The wire feeder on a welding robot is opened at every change of wire, so its hood must lift off in one hand, let out the heat of a 60 W motor and keep spatter from falling in; 450 a year. Its frame is 198 mm long, 156.4 mm wide and 196 mm high, with the upper long edges cut at 45° by 17.5 mm. On each long side, 14 and 184 mm from the front and 14 mm up, an upward-open slot takes a 7 mm stud with an M4 thread, and in the top, 22 mm from the front and 22 mm left of the middle, is a nut for an M5 thumb screw.

The cover is one sheet of 1.5 mm DC01, about 1.2 kg, which a hand lifts easily. The turret punch makes it, because the same machine cuts the outline and forms the louvres.

- Four bends of 45° follow the frame's shape and stiffen the long edges without any welding.
- Forty louvres, 52 mm long, stand 4 mm out and open downward, so falling spatter runs off. Together they leave about 46 cm² for air.
- Four 5 mm holes take the screws of the studs. These drop into the frame's slots and hold the lower edges, so a single 6 mm hole for the thumb screw is enough to lock the cover.
- It is tumbled and powder-coated, because it is handled all day.

The part in build123d (millimetres):

```python
"""Feeder cover. The origin lies at the front edge, in the middle of the top's underside; x points forward, y to the left and z up, and the frame's foot is at z = -196.5.
The constants' sideways places and heights are counted from the welding wire, which runs 18 mm right of the middle and 94 mm above the foot."""

import math
from collections import namedtuple
from build123d import *

FEEDER_LONG = 198
FEEDER_RIGHT = -62
FEEDER_LEFT = 98
FEEDER_LOW = -94
FEEDER_TOP = 104
FEEDER_BEVEL = 18
LOUVRE_LONG, LOUVRE_WIDE, LOUVRE_HIGH, LOUVRE_PITCH, LOUVRE_ROWS = 52, 8, 4, 11, 5
WAYS = {"+X": (1, 0, 0), "-X": (-1, 0, 0), "+Y": (0, 1, 0), "-Y": (0, -1, 0), "+Z": (0, 0, 1), "-Z": (0, 0, -1)}


def spot(way, level, u=0, v=0):
    """The point at level along an axis; u and v are the other two of x, y, z."""
    return {"X": (level, u, v), "Y": (u, level, v), "Z": (u, v, level)}[way[-1]]


def seat(way, level, u=0, v=0, turn=0):
    """A frame at that point, with its z toward way and its x along u."""
    return Location(Plane(spot(way, level, u, v), spot(way, 0, 1, 0), WAYS[way])) * Rot(0, 0, turn)


def polar(r, angle, at=(0, 0)):
    return (at[0] + r * math.cos(math.radians(angle)), at[1] + r * math.sin(math.radians(angle)))


def cornered(*corners):
    """The outline of a polygon whose corners (u, v, r) are rounded."""
    circles = []
    for k, (u, v, r) in enumerate(corners):
        here = Vector(u, v)
        a, b = ((Vector(*corners[j][:2]) - here).normalized() for j in (k - 1, (k + 1) % len(corners)))
        centre = here + (a + b) * (r / abs(a.cross(b).Z))
        circles.append((centre.X, centre.Y, r if a.cross(b).Z < 0 else -r))
    return circles


def oblong(u0, v0, u1, v1, r=0):
    return cornered((u0, v0, r), (u1, v0, r), (u1, v1, r), (u0, v1, r))


def tangents(circles):
    """For each circle, the angles at which the outline meets it and leaves it."""
    leave = [math.degrees(math.atan2(b[1] - a[1], b[0] - a[0]) - math.acos((a[2] - b[2]) / math.dist(a[:2], b[:2]))) for a, b in zip(circles, circles[1:] + circles[:1])]
    return [(a, a + (b - a) % 360 - 360 * (c[2] < 0)) for c, a, b in zip(circles, leave[-1:] + leave, leave)]


def outline(circles, axis="Z", level=0, inset=0):
    if len(circles) == 1:
        return Wire.make_circle(circles[0][2] - inset, Plane(seat("+" + axis, level, *circles[0][:2])))
    arcs = [[spot(axis, level, *polar(c[2] - inset, t, c)) for t in (a, (a + b) / 2, b)] for c, (a, b) in zip(circles, tangents(circles))]
    edges = []
    for c, arc, following in zip(circles, arcs, arcs[1:] + arcs[:1]):
        edges += [Edge.make_three_point_arc(*arc)] if c[2] else []
        edges.append(Edge.make_line(arc[2], following[0]))
    return Wire(edges)


Panel = namedtuple("Panel", "shape holes taps flanges louvres", defaults=[(), (), (), ()])
Flange = namedtuple("Flange", "a b angle panel")
Sheet = namedtuple("Sheet", "t r panel")


def rounds(points, d):
    return [[(*p, d / 2)] for p in points]


def edge_frame(flange):
    return Pos(*flange.a) * Rot(0, 0, math.degrees(math.atan2(flange.b[1] - flange.a[1], flange.b[0] - flange.a[0])))


def bend_height(sheet, flange):
    return sheet.t + sheet.r if flange.angle > 0 else -sheet.r


def panels(sheet, panel=None, at=Location()):
    """Each panel with its place in the folded piece."""
    panel = panel or sheet.panel
    yield panel, at
    for flange in panel.flanges:
        h = bend_height(sheet, flange)
        yield from panels(sheet, flange.panel, at * edge_frame(flange) * Pos(0, 0, h) * Rot(flange.angle, 0, 0) * Pos(0, 0, -h))


def louvre_hood(z):
    """The room under a louvre that opens toward +y."""
    a, b, h = LOUVRE_LONG / 2, LOUVRE_WIDE / 2, LOUVRE_HIGH
    p = [(-a, -b, z), (a, -b, z), (a, b, z), (-a, b, z), (a - h, b, z + h), (h - a, b, z + h)]
    return Solid(Shell([Face(Wire.make_polygon([p[k] for k in side])) for side in ((3, 2, 1, 0), (0, 1, 4, 5), (1, 2, 4), (2, 3, 5, 4), (3, 0, 5))]))


def fold(sheet):
    """Adds the panels, bends, holes and louvres to the part that is being built."""
    for panel, at in panels(sheet):
        holes = [outline(hole) for hole in panel.holes] + [outline([(u, v, m / 2)]) for u, v, m in panel.taps]
        extrude(at * Face(outline(panel.shape), holes), sheet.t, dir=Plane(at).z_dir)
        for flange in panel.flanges:
            edge, long = Plane(at * edge_frame(flange)), math.dist(flange.a, flange.b)
            side = Face(Wire.make_polygon([edge.from_local_coords(p) for p in ((0, 0, 0), (long, 0, 0), (long, 0, sheet.t), (0, 0, sheet.t))]))
            revolve(side, Axis(edge.from_local_coords((0, 0, bend_height(sheet, flange))), edge.x_dir * flange.angle), abs(flange.angle))
        if panel.louvres:
            with Locations(*[at * Pos(*p) for p in panel.louvres]):
                add(louvre_hood(sheet.t))
                add(louvre_hood(0), mode=Mode.SUBTRACT)


def tab(long, high, r=3):
    return cornered((0, 0, 0), (long, 0, 0), (long, high, r), (0, high, r))


COVER_T = 1.5
COVER_R = 2
FEEDER_MIDDLE = (FEEDER_RIGHT + FEEDER_LEFT) / 2
FEEDER_SCREWS = [(-14, FEEDER_LOW + 14), (14 - FEEDER_LONG, FEEDER_LOW + 14)]
KNOB_AT = (-22, 40)
LATCH_U = KNOB_AT[1] - FEEDER_MIDDLE
COVER_SETBACK = (COVER_R + COVER_T) * math.tan(math.radians(22.5))
COVER_TOP_HALF, COVER_SIDE_TOP = (FEEDER_LEFT - FEEDER_RIGHT) / 2 - FEEDER_BEVEL - COVER_SETBACK, FEEDER_TOP - FEEDER_BEVEL - COVER_SETBACK
COVER_SIDE = Panel(tab(FEEDER_LONG, COVER_SIDE_TOP - FEEDER_LOW, 0), rounds([(-x, COVER_SIDE_TOP - z) for x, z in FEEDER_SCREWS], 5),
                   louvres=[(FEEDER_LONG / 2 + u, v + k * LOUVRE_PITCH) for u in (-42, 42) for v in (34, 103) for k in range(LOUVRE_ROWS)])
COVER_SLANT = FEEDER_BEVEL * math.sqrt(2) - 2 * COVER_SETBACK
COVER_BEVEL = Panel(tab(FEEDER_LONG, COVER_SLANT, 0), flanges=[Flange((0, COVER_SLANT), (FEEDER_LONG, COVER_SLANT), -45, COVER_SIDE)])
FEEDER_COVER = Sheet(COVER_T, COVER_R, Panel(
    oblong(-FEEDER_LONG, -COVER_TOP_HALF, 0, COVER_TOP_HALF), rounds([(KNOB_AT[0], LATCH_U)], 6),
    flanges=[Flange((-FEEDER_LONG, COVER_TOP_HALF), (0, COVER_TOP_HALF), -45, COVER_BEVEL), Flange((0, -COVER_TOP_HALF), (-FEEDER_LONG, -COVER_TOP_HALF), -45, COVER_BEVEL)]))

with BuildPart() as cover:
    fold(FEEDER_COVER)

result = cover.part
```
